The particle sensor on our quadcopter needs dry air. Please design the box that holds 28 g of silica gel beads, about 40 cm³, round a mesh tube 7 mm across through which the air flows.

Origin: middle of the box's underside, mm. Air enters at (0, -33, 10) and leaves at (-10, 33, 10), both along y. Each port takes a metal stem 5.92 across with a 9 mm flange outside. A flat lid on a foam gasket, 1.4 thick when squeezed, closes the top and comes off at every refill. The underside sticks to a flat hook-and-loop pad and is peeled off by hand. The rotors sweep past on both sides, 103 apart. It must be airtight at 50 mbar. Ten a year.

The volume of gel sets the box. The ports fix its length at 66 mm; 46 mm of width and 19 mm of height then give a pocket of 40 x 60 x 17 mm. That is 39 cm³, and the space inside the gasket adds 3 more.

I mill it from solid acrylic, which is airtight without a coating. The walls are 3 mm, enough to hold the glued stems, and the floor is 2 mm.

The lid comes off often, and threads cut in acrylic would soon strip. Each corner therefore has a 3 mm hole, 5.5 mm deep, for an M2 brass insert. The pocket's corners have a 10 mm radius, which leaves about 1.9 mm between insert and gel and lets a stout cutter do the work.

The two 6 mm ports are drilled straight through the end walls. The plain underside gives the pad its full area.

The part in CadQuery (millimetres):

```python
"""Dryer body."""

import cadquery as cq

HOSE_BORE = 6
DRYER = (46, 66, 19)
DRYER_R, DRYER_WALL, DRYER_FLOOR, DRYER_POCKET_R = 4, 3, 2, 10
DRYER_SCREW = (19.5, 29.5)
DRYER_INSERT_D = 3
DRYER_INSERT_HOLE = 5.5
PORT_Z, PORT_X = 10, -10


def both(x, y):
    """Four places, mirrored in both axes."""
    return [(a * x, b * y) for b in (-1, 1) for a in (-1, 1)]


def rounded_block(size, corner):
    return (
        cq.Workplane("XY")
        .box(*size, centered=(True, True, False))
        .edges("|Z")
        .fillet(corner)
    )


def dryer_pocket():
    size = (DRYER[0] - 2 * DRYER_WALL, DRYER[1] - 2 * DRYER_WALL, DRYER[2])
    return rounded_block(size, DRYER_POCKET_R).translate((0, 0, DRYER_FLOOR))


def port(x, y):
    return (
        cq.Workplane("XZ", origin=(x, y, PORT_Z))
        .circle(HOSE_BORE / 2)
        .extrude(2 * DRYER_WALL, both=True)
    )


result = (
    rounded_block(DRYER, DRYER_R)
    .cut(dryer_pocket())
    .faces(">Z")
    .workplane(origin=(0, 0, DRYER[2]))
    .pushPoints(both(*DRYER_SCREW))
    .hole(DRYER_INSERT_D, DRYER_INSERT_HOLE)
    .cut(port(0, -DRYER[1] / 2))
    .cut(port(PORT_X, DRYER[1] / 2))
)
```
